Where a gantry's column is bolted to its carriage, two 25 mm plates meet on raised contact faces. This part is the contact face above the rail, and there is one on each plate at each rail.

Measure from the rail's centreline and from the middle of the plate's length.

- The plates are 2,560 mm long.
- Four bearing blocks, each 171 mm long, sit under the line, at ±200 and ±1,000 mm. Their screws lie 50 mm to each side of it, in 26 mm holes.
- A rectangular opening in the upper plate comes within 30 mm of the line.
- The contact plane lies 10 mm off the plate, level with the other contact faces.
- One rail's line carries up to 75 kN.

160 a year.

The weight should go straight down into the blocks, so the strip lies on the rail's line and fits between the screws.

It is S355 flat bar, 50 mm wide and sawn to 2,420 mm. The holes leave 100 − 26 = 74 mm, so there are 12 mm on each side for the weld. The opening is the tighter limit: half the width is 25 mm, which leaves 5 mm to its edge. The length covers the outermost blocks and stops 70 mm short of each end of the plate.

Welding pulls the plates out of flat. The bar therefore starts 5 mm thicker and is faced to 10 mm afterwards, in one plane with the other contact faces.

If only the 171 mm over each block bears, the pressure is 75,000 / (4 × 171 × 50) = 2.2 N/mm². It has no holes.

The part in CadQuery (millimetres):

```python
"""Bearer strip. Leads the weight from the column's side straight into the blocks, between their screws"""

import cadquery as cq

STRIP = 10

size = (2420, 50)

strip = cq.Workplane("XY").rect(*size).extrude(STRIP)

result = strip
```
